For the top of a welded steel support on a telehandler-carried saw frame; 5 a year.

- Closes the support's top and carries a small mast with hose couplings.
- Datum: the front surface of the support's face plate, on the centre line. The face plate is 12 mm thick, with a top edge 630 mm wide.
- Two 15 mm hook plates, inner faces 300 mm apart, run back from it at the same height. All are S355.
- The mast's 6 mm plate stands on top, 120 mm behind the datum, from 205 mm left to 55 mm right of centre.
- Two 20 mm hoses pass upward, 44 mm apart, centred 208 mm left and 155 mm back.
- Load: mast, couplings and hoses, 20 kg, doubled for shocks to 400 N.
- Free depth: 330 mm. Rain and slurry.

Three plates end at one height and a mast has to stand on them, so one flat plate does both jobs. It is 12 mm S355, laser-cut and welded to the face and both hook plates.

The front edge is 630 mm wide, to cover the face plate's whole top edge. It keeps that width for about 127 mm, which takes in the mast's foot, then tapers toward 400 mm at a depth of 250 mm. The taper drops corners that carry nothing.

The hoses need 64 x 20 mm. Their slot is 80 x 40 mm with 15 mm corners, so there are 8 mm or more round them, and about 27 mm of plate stays between slot and tapered edge. The slot's inner end lies only 3 mm outside the left hook plate, too little for a fillet, so that plate's outer weld is left out from 130 to 180 mm back, and its inner weld runs through. The four rear corners are rounded to 30 mm. At 400 N the plate is hardly loaded.

The part in OpenSCAD (millimetres):

```openscad
// Support deck.

$fn = 96;

PLATE = 12;  // the deck's thickness
SUPPORT_Y = 270;  // from the saw frame's middle back to the face plate's front, which is y = 0 in the part
DECK_HALF = 315;
DECK_DEPTH = 250;
DECK_SIDE = 140;  // where the sides end and the slanted corners begin
DECK_BACK_HALF = 200;
DECK_R = 30;
OUTLET_AT = [-208, 615];
DECK_SLOT_Y = 425;  // for the two hoses; y is from the frame's middle too
DECK_SLOT = [80, 40];
SLOT_R = 15;
eps = 0.1;

module rounded(r) {
    offset(r = r) offset(delta = -r) children();
}

module deck_outline() {
    hull() {
        rounded(DECK_R)
            polygon([
                [DECK_HALF, 0],
                [DECK_HALF, DECK_SIDE],
                [DECK_BACK_HALF, DECK_DEPTH],
                [-DECK_BACK_HALF, DECK_DEPTH],
                [-DECK_HALF, DECK_SIDE],
                [-DECK_HALF, 0]
            ]);
        // the front corners stay sharp
        translate([-DECK_HALF, 0]) square([2 * DECK_HALF, DECK_R]);
    }
}

module slot() {
    translate([OUTLET_AT[0], DECK_SLOT_Y - SUPPORT_Y])
        rounded(SLOT_R) square(DECK_SLOT, center = true);
}

difference() {
    linear_extrude(PLATE, center = true) deck_outline();
    linear_extrude(PLATE + 2 * eps, center = true) slot();
}
```
